We need the core of a spraying drone's rear body: it keeps two aluminium plates 50 mm apart, carries the shear between them and houses the battery. Datum: aircraft centre, y aft, z from mid-height. Rails 30 wide and 50 high at x = ±146 end at y = 222. Three metal arm clamps, 60 wide, 46 long and full height, have outer faces at (±149.4, 282), angled 20 degrees aft of athwart, and at (0, 428). The 40 mm arm roots enter them and must be sealed by O-rings of 2 mm cord just behind shoulders that stand 73 mm outside the clamps' inner ends at the sides and 58 at the tail. Each arm lifts with 190 N, a side one 769 mm from its clamp. A 236 x 91 battery drops in, centred at y = 167.5, and needs guiding from z = 80 down. A circuit board sits on four M3 points, 106 x 76 apart, centred at y = 311, z = -17. The battery's plug, 88 wide, reaches aft from z = 57.5 up, over a socket that two M4 screws hold at (±32, 237.5) with its foot at z = 28.5. A 36 mm wide catch for the battery stands above the top plate at x = 119, centred at y = 143. Six M3 screws for the cover run right through at (±66, 227.5), (±154, 243) and (±60, 398), and two M4 screws from below hold a clip for the folded tail arm at (-113, 352) and (-93, 371). The moulded tank in front leans on two foam buffers, 30 wide and 20 high, stuck on at (±70, 110), z = 0. Wash-down must not reach the electronics. Yearly need: 60.

The plates and clamps carry the arm's 146 N m, so this part only has to hold the plates apart and take shear. That suits PA12, and at 60 a year powder printing makes the walls, bay and bosses in one piece without tooling.

Walls are 2 mm thick, with 8 mm wide flanges top and bottom as bonding area. A web stands on each side of every clamp, where the load enters, and a cross web at y = 258 has two openings for leads. Pockets for clamps and rails have 0.3 mm of play all round for the print's scatter. Beside the rails this play leads from outside to the electronics, so it must be filled with adhesive over its full height when the plates are bonded on.

The battery bay is 237 x 92 mm, which leaves 0.5 mm per side, and flares by 4 mm over its top 10 mm so that the pack finds its way in. Its walls are closed toward the electronics.

Each arm root passes a 49 mm boss bored to 40.3, with a 3 mm long recess at its mouth for the O-ring. Posts for the board, battery socket and covers grow from the same part.

CAD program (build123d, mm):

```python
"""Rear body."""

import math
from build123d import *

ARM_Z = 615
SIDE_MOTOR, SIDE_ANGLE, SIDE_ARM = (872, 545), 20, 720
END_MOTOR, END_ARM = 975, 513
TUBE_D = 40
PRINT_FIT = 0.3
RING_GLAND = 1.6
RING_GROOVE = 3
SOCKET_MOUTH = -22
GRIP_AT = {"side": -49, "end": -34}
GRIP_L = 46
GRIP_W = 60
BODY_W, BODY_START, SEAL_START, BODY_CORNER, BODY_NOSE = 164, 115, 170, (155, 322), (37, 435)
BODY_FRONT = [(BODY_W, 270), BODY_CORNER, BODY_NOSE]
CORE_Z = 25
PLATE_T = 1.5
BODY_WALL = 2
SOCKET_D = 49
BODY_Z = (-CORE_Z - PLATE_T, CORE_Z + PLATE_T)
FLANGE_W = 8
FLANGE_T = 1.5
RIB_TOP = -19
WEB_Y = 258
WEB_W = 60
BAY = (118.5, 121.5, 213.5)
BAY_TOP = 80
BAY_FLARE = 4
BAY_NOTCH = (BAY[0] + BODY_WALL + BAY_FLARE + 0.5, BAY[2] + BODY_WALL + BAY_FLARE + 0.5)
CATCH_W = 36
RAIL_X = 146
RAIL_W = 30
RAIL_END = 222
RAIL_BOLTS = (128, 158)
CATCH_Y = sum(RAIL_BOLTS) / 2
COVER_SEAT = BODY_Z[1] + 2
STOP_D = 7
POST_WEBS = {"front": [(122, 181, 270), (145, 318, 20), (60, 398, 45)], "rear": [(66, 227.5, 270), (154, 243, 0), (60, 398, 45)]}
COVER_POSTS = {end: [(s * x, y) for x, y, _ in half for s in (-1, 1)] for end, half in POST_WEBS.items()}
POST_BORE = 4
CLIP_SCREWS = [(-113, 352), (-93, 371)]
BOARD_Y = 311
BOARD_Z = -17
BOARD_HOLES = [(x, y) for x in (-53, 53) for y in (-38, 38)]
SOCKET_Y, SOCKET_SCREW, SOCKET_LEAD, SOCKET_H, SOCKET_PORT = 237.5, 32, 12, 28, 14
SOCKET_RIB, SOCKET_COLLAR = 6, 16  # each of the socket's posts stands on a rib from the bay to the cross web, with a collar under the top plate
BUFFER, BUFFER_AT, BUFFER_GAP = (30, 20, 8), (70, 40), 6  # the foam takes up the moulding's scatter
WAIST_DEPTH = 104
GUIDE_FACE = WAIST_DEPTH + BUFFER_GAP
PUMP_X = 82
PUMP_Y = -222
PUMP_BACK = 42
METER_AT = (50, -272)
BRACKET_SCREWS = [(-20, 20), (20, 20)]
BRACKETS = [(-PUMP_X, PUMP_Y + PUMP_BACK), (PUMP_X, PUMP_Y + PUMP_BACK), METER_AT]
SIDE_HINGE = (SIDE_MOTOR[0] - SIDE_ARM * math.cos(math.radians(SIDE_ANGLE)), SIDE_MOTOR[1] - SIDE_ARM * math.sin(math.radians(SIDE_ANGLE)))
END_HINGE = END_MOTOR - END_ARM
ARMS = {
    "nose": ((0, -END_HINGE), 270, END_ARM, 1, 0, 112, 1, 74),
    "front right": ((SIDE_HINGE[0], -SIDE_HINGE[1]), -SIDE_ANGLE, SIDE_ARM, 1, 10, 110, -1, 90),
    "rear right": (SIDE_HINGE, SIDE_ANGLE, SIDE_ARM, -1, -16, 108.5, 1, 64),
    "tail": ((0, END_HINGE), 90, END_ARM, 1, -25, 112, -1, 174),
    "rear left": ((-SIDE_HINGE[0], SIDE_HINGE[1]), 180 - SIDE_ANGLE, SIDE_ARM, 1, -16, 108.5, 1, 152),
    "front left": ((-SIDE_HINGE[0], -SIDE_HINGE[1]), 180 + SIDE_ANGLE, SIDE_ARM, -1, 10, 110, -1, 25),
}
FRONT, REAR = Pos(0, 0, ARM_Z) * Rot(0, 0, 180), Pos(0, 0, ARM_Z)
BODY_ARMS = {"front": {"right": "front left", "left": "front right", "end": "nose"},
             "rear": {"right": "rear right", "left": "rear left", "end": "tail"}}
X = Vector(1, 0, 0)
Z = Vector(0, 0, 1)
CUT = Mode.SUBTRACT


def point(frame, *xyz):
    return (frame * Pos(*xyz)).position


def way(frame, direction):
    return point(frame, *direction) - frame.position


def arm_kind(arm):
    return "side" if ARMS[arm][2] == SIDE_ARM else "end"


def arm_frame(arm):
    hinge, heading = ARMS[arm][:2]
    return Pos(*hinge, ARM_Z) * Rot(0, 0, heading)


def grip_frame(arm):
    return arm_frame(arm) * Pos(GRIP_AT[arm_kind(arm)], 0, 0)


def block(x0, x1, y0, y1, z0, z1, mode=Mode.ADD, r=0):
    with BuildSketch(Plane.XY.offset(z0), mode=Mode.PRIVATE) as plan:
        with Locations(((x0 + x1) / 2, (y0 + y1) / 2)):
            RectangleRounded(x1 - x0, y1 - y0, r) if r else Rectangle(x1 - x0, y1 - y0)
    extrude(plan.sketch, z1 - z0, dir=Z, mode=mode)


def rods(d, spots, direction, length):
    return [Solid.make_cylinder(d / 2, length, Plane(origin=spot, z_dir=direction)) for spot in spots]


def pair(x0, x1, y0, y1, z0, z1):
    """A block and its mirror image across x = 0."""
    return [Solid.make_box(x1 - x0, y1 - y0, z1 - z0, Plane((x, y0, z0))) for x in (x0, -x1)]


def at_z(spots, z):
    return [(x, y, z) for x, y in spots]


def both_sides(half):
    return half + [(-x, y) for x, y in reversed(half)]


def outline(corners, grow=0, r=0):
    with BuildSketch() as plan:
        Polygon(*corners, align=None)
        if grow:
            offset(amount=grow, kind=Kind.INTERSECTION)
        if r:
            fillet(plan.vertices(), r)
    return plan.sketch


def slab(sketch, z0, z1, mode=Mode.ADD):
    extrude(Pos(0, 0, z0) * sketch, z1 - z0, dir=Z, mode=mode)


BODY_PLAN = both_sides([(BODY_W, BODY_START), *BODY_FRONT])
BAY_PLAN = both_sides([BAY[:2], (BAY[0], BAY[2])])
BOARD_POSTS = [(x, BOARD_Y + y) for x, y in BOARD_HOLES]
PUMP_FEET, METER_FEET = ([(-bx - x, -by - y) for bx, by in brackets for x, y in BRACKET_SCREWS] for brackets in (BRACKETS[:2], BRACKETS[2:]))
SOCKET_POSTS = [(s * SOCKET_SCREW, SOCKET_Y) for s in (-1, 1)]


def body_frame(end):
    return FRONT if end == "front" else REAR


def grips(end):
    """The frames of a body's three root clamps, in its own frame."""
    return {socket: body_frame(end).inverse() * grip_frame(arm) for socket, arm in BODY_ARMS[end].items()}


def core_plan(end, width):
    """The core's walls as strips of one width: the outside, a cross web, and a web on each side of each clamp."""
    plan = both_sides([(BODY_W, SEAL_START if end == "front" else BAY[1] - BODY_WALL), *BODY_FRONT])
    with BuildSketch() as walls:
        add(outline(plan, 0, 4))
        add(outline(plan, -width, 2), mode=CUT)
        with Locations((0, WEB_Y)):
            Rectangle(2 * WEB_W, width)
        for socket, frame in grips(end).items():
            for s in (-1, 1):
                length = 24 if (socket, s) in (("right", -1), ("left", 1)) else GRIP_L  # short where the leads leave the rail
                with Locations(frame * Pos(-length, s * (GRIP_W / 2 + PRINT_FIT + width / 2))):
                    Rectangle(length + 30, width, align=(Align.MIN, Align.CENTER))
        add(outline(plan, 0, 4), mode=Mode.INTERSECT)
    return walls.sketch


def bay_shape(wall):
    """The battery's bay with its flared mouth, or the room in it."""
    with BuildPart() as bay:
        slab(outline(BAY_PLAN, wall, 2 + wall), -CORE_Z, BAY_TOP - 10)
        loft([Pos(0, 0, BAY_TOP - 10) * outline(BAY_PLAN, wall, 2 + wall), Pos(0, 0, BAY_TOP) * outline(BAY_PLAN, wall + BAY_FLARE, 2 + wall + BAY_FLARE)], ruled=True)
    return bay.part


end = "rear"

bottom, top, wall = -CORE_Z, CORE_Z, BODY_WALL
inner, outer, rail_end = RAIL_X - RAIL_W / 2 - PRINT_FIT, RAIL_X + RAIL_W / 2 + PRINT_FIT, RAIL_END + PRINT_FIT
start = SEAL_START if end == "front" else BAY[1] - wall
with BuildSketch() as ribs:
    with Locations(*[(x, start + 1) for x, y in BOARD_HOLES if y > 0]):
        Rectangle(wall, BODY_NOSE[1], align=(Align.CENTER, Align.MIN))
    add(outline(BODY_PLAN, -1, 6), mode=Mode.INTERSECT)
bosses = pair(outer, BODY_W, BODY_START, rail_end + wall, bottom, top) + pair(inner - wall, BODY_W - 1, SEAL_START, rail_end + wall, bottom, top)
bosses += rods(STOP_D, at_z(COVER_POSTS[end], bottom), Z, top - bottom) + rods(9, at_z(BOARD_POSTS, bottom), Z, BOARD_Z - bottom)
bosses += rods(11, at_z(CLIP_SCREWS, bottom), Z, 10)
holes = pair(inner, outer, BODY_START, rail_end, bottom, top) + pair(RAIL_X - 13, RAIL_X + 13, rail_end, rail_end + wall, -20, 20)
holes += rods(POST_BORE, at_z(COVER_POSTS[end], bottom), Z, top - bottom) + rods(4, at_z(BOARD_POSTS, BOARD_Z), -Z, 6.8) + rods(5, at_z(CLIP_SCREWS, bottom), Z, 8.5)
# hollow posts that carry the tank's buffers
x0, x1 = BUFFER_AT[0] - BUFFER[0] / 2, BUFFER_AT[0] + BUFFER[0] / 2
bosses += pair(x0, x1, GUIDE_FACE, start + 1, bottom, BUFFER[1] / 2 + 2)
holes += pair(x0 + wall, x1 - wall, GUIDE_FACE + wall, start, bottom, top)
for frame, arm in zip(grips(end).values(), BODY_ARMS[end].values()):
    mouth, inward = point(frame, SOCKET_MOUTH - GRIP_AT[arm_kind(arm)], 0, 0), way(frame, -X)
    bosses += rods(SOCKET_D, [mouth], inward, (mouth - frame.position).length - 4)
    holes += rods(TUBE_D + PRINT_FIT, [mouth], inward, (mouth - frame.position).length) + rods(TUBE_D + 2 * RING_GLAND, [mouth], inward, RING_GROOVE)
    holes += [Solid.make_cone(TUBE_D / 2 + RING_GLAND + 0.5, TUBE_D / 2 + RING_GLAND, 0.5, Plane(origin=mouth, z_dir=inward))]
    holes += [frame * Solid.make_box(GRIP_L + 2 * PRINT_FIT, GRIP_W + 2 * PRINT_FIT, top - bottom, Plane((-GRIP_L - PRINT_FIT, -GRIP_W / 2 - PRINT_FIT, bottom)))]
if end == "front":
    x, y = min(METER_FEET)
    bosses += rods(11, at_z(METER_FEET, bottom), Z, 10) + [Solid.make_box(-x - WEB_W + 10, wall, RIB_TOP - bottom, Plane((x, y - wall / 2, bottom)))]
    holes += rods(5, at_z(METER_FEET, bottom), Z, 8.5)
else:
    bosses += pair(0, inner, start, BAY_NOTCH[1] + FLANGE_W + 4, top - FLANGE_T, top) + pair(0, BAY[0] + FLANGE_W, start, BAY[2] + FLANGE_W + 4, bottom, bottom + FLANGE_T)
    bosses += [bay_shape(wall)] + rods(9, at_z(SOCKET_POSTS, COVER_SEAT), -Z, 11) + rods(SOCKET_COLLAR, at_z(SOCKET_POSTS, top), -Z, SOCKET_RIB)
    bosses += pair(SOCKET_SCREW - 2, SOCKET_SCREW + 2, BAY[2] + 1, WEB_Y, top - SOCKET_RIB, top)
    holes += [bay_shape(0)] + rods(5, at_z(SOCKET_POSTS, COVER_SEAT), -Z, 9.5) + rods(SOCKET_PORT, [(s * SOCKET_LEAD, SOCKET_Y, top) for s in (-1, 1)], -Z, FLANGE_T)
with BuildPart() as piece:
    slab(core_plan(end, wall), bottom, top)
    add(pair(5, WEB_W - 12, WEB_Y - wall, WEB_Y + wall, RIB_TOP, -RIB_TOP), mode=CUT)
    for z in (bottom, top - FLANGE_T):
        slab(core_plan(end, FLANGE_W), z, z + FLANGE_T)
    slab(ribs.sketch, bottom, RIB_TOP)
    add(bosses)
    add(holes, mode=CUT)
    if end == "rear":
        block(-45, 45, BAY[2] - 1, BAY_NOTCH[1], COVER_SEAT + SOCKET_H - 2, BAY_TOP, CUT)  # for the battery's plug
        block(BAY[0] - 1, BAY_NOTCH[0], CATCH_Y - CATCH_W / 2 - 0.5, CATCH_Y + CATCH_W / 2 + 0.5, top, BAY_TOP, CUT)

result = piece.part
```
